Could you design the spring contact for the odd pins of an RJ45 socket? It links a plug's blade to the board, lasts 750 pluggings, and should press with about 1 N or more.

Heights are from the board's top, depths from the socket's face. The tail goes down through a plastic holder, 1.2 thick, in a 0.5 x 0.37 hole at depth 10.2, then through a 0.85 hole in the 1.6 board. Neighbouring contacts are 1.02 away on both sides. The plug slides in from the front, above height 2.7, and pushes the contact down; the edges of its blades then lie at height 3.35 to 3.61.

The free tip must end in a slot 0.55 wide behind depth 8.5, under a roof at height 5. The earthed panel's edge is at depth 1.5, 0.5 below the board's top; stay 1 mm from it. The board starts at depth 4.5. We need 4.8 million a year.

Between the tail and the plug's path there is no room for a long straight spring. The strip therefore runs forward from the tail, turns back through a hairpin and rises to the slot, so leg, hairpin and arm all flex. In the slot the arm sits at 26 degrees. Made to that shape it would have no preload and press about 0.2 N less, some 0.9 N at worst, so it is formed 1.5 degrees steeper, at 27.5, as the model shows it; the slot's roof then holds the tip down.

It is stamped and formed from 0.4 mm spring-temper phosphor bronze. Gold over nickel serves the repeated plugging. The arm is 0.45 mm wide, to move freely in its 0.55 mm slot. Leg and hairpin are 0.7 mm wide, which lowers their bending stress to 64% of what the arm's width would give and still leaves 0.32 mm to the next contact.

The hairpin's front is at depth 1.8 and stands 1.2 mm from the panel's edge at rest. I estimate 1.1 to 1.7 N on the plug, to be confirmed by test.

A pointed tail finds the hole, a 0.6 mm barb grips the holder, and the wider leg forms a shoulder that sets the height.

The model, in CadQuery:

```python
"""Short contact, drawn as formed; in the socket the slot's roof holds the arm down to ARM_ANGLE."""

from math import asin, atan2, cos, pi, radians, sin, tan
import cadquery as cq

TAIL_L = 3
CARRIER_T = 1.2
CONTACT_T, CONTACT_W, CONTACT_R = 0.4, 0.45, 0.8
LEG_W, TAPER_Y0, TAPER_Y1 = 0.7, 3.3, 4  # leg and hairpin, which stay under the plug, are wider than the arm
KNEE_Z, HAIRPIN_Y, HAIRPIN_Z = 2.7, 3, 1.35
KINK_Y, ARM_L, ARM_ANGLE = 4.3, 5.6, 26
ARM_FREE = (1.5, 3.5)  # degrees that the short and the long contact's arm is formed steeper than it sits, for preload
RUN_Z = HAIRPIN_Z + CONTACT_R + CONTACT_T / 2
BARB_W, BARB_H, POINT_W, POINT_L = 0.6, 0.7, 0.25, 0.5
ROW_YS = (10.2, 12.74)  # tails of the odd and the even pins


def bend(start, corner, end, r):
    """The two ends of the arc of radius r that rounds a corner."""
    u, v = (corner - start).normalized(), (end - corner).normalized()
    setback = r * tan(u.getAngle(v) / 2)
    return [corner - u * setback, corner + v * setback]


def strip(line, t, width):
    """A bent strip, from the ends of the straight runs of its middle line; tangent arcs join the runs."""
    left, right = [], []
    for a, b in zip(line[::2], line[1::2]):
        u = (b - a).normalized()
        side = cq.Vector(-u.y, u.x) * (t / 2)
        left.append((a + side, b + side))
        right.insert(0, (b - side, a - side))

    section = cq.Workplane("YZ").moveTo(left[0][0].x, left[0][0].y)
    for i, (a, b) in enumerate(left):
        if i > 0:
            section = section.tangentArcPoint(a, relative=False)
        section = section.lineTo(b.x, b.y)
    section = section.lineTo(right[0][0].x, right[0][0].y)
    for i, (a, b) in enumerate(right):
        if i > 0:
            section = section.tangentArcPoint(a, relative=False)
        section = section.lineTo(b.x, b.y)
    return section.close().extrude(width / 2, both=True)


def both_sides(half):
    """The corners of a symmetric face, from those of its right half going up."""
    return half + [(-u, v) for u, v in reversed(half)]


def contact_line(row):
    """The shoulder, the knee, the two ends of the hairpin, the kink and the tip; row 0 is the short contact."""
    r, centre, knee = CONTACT_R + CONTACT_T / 2, cq.Vector(HAIRPIN_Y, HAIRPIN_Z), cq.Vector(ROW_YS[row], KNEE_Z)
    reach = knee - centre
    angle = atan2(reach.y, reach.x) + asin(r / reach.Length) - pi / 2
    low = centre + cq.Vector(cos(angle), sin(angle)) * r
    kink = cq.Vector(KINK_Y, RUN_Z)
    rise = radians(ARM_ANGLE + ARM_FREE[row])
    tip = kink + cq.Vector(cos(rise), sin(rise)) * ARM_L
    return cq.Vector(knee.x, CARRIER_T), knee, low, cq.Vector(HAIRPIN_Y, RUN_Z), kink, tip


def tail_edge():
    """The tail's right half, from its point over the barb to the shoulder that seats on the carrier."""
    half = CONTACT_W / 2
    return [(POINT_W / 2, -TAIL_L), (half, POINT_L - TAIL_L), (half, 0), (BARB_W / 2, BARB_H), (half, BARB_H), (half, CARRIER_T)]


row = 0

shoulder, knee, low, high, kink, tip = contact_line(row)
bend_r = CONTACT_R + CONTACT_T / 2

tail = (
    cq.Workplane("XZ", origin=(0, shoulder.x, 0))
    .polyline(both_sides(tail_edge()))
    .close()
    .extrude(CONTACT_T / 2, both=True)
)
leg = strip(
    [shoulder, *bend(shoulder, knee, low, bend_r), low, high, cq.Vector(TAPER_Y0, RUN_Z)],
    CONTACT_T,
    LEG_W,
)
taper = (
    cq.Workplane("XY", origin=(0, 0, RUN_Z))
    .polyline(both_sides([(LEG_W / 2, TAPER_Y0), (CONTACT_W / 2, TAPER_Y1)]))
    .close()
    .extrude(CONTACT_T / 2, both=True)
)
arm_start = cq.Vector(TAPER_Y1, RUN_Z)
arm = strip([arm_start, *bend(arm_start, kink, tip, bend_r), tip], CONTACT_T, CONTACT_W)

result = tail.union(leg).union(taper).union(arm)
```
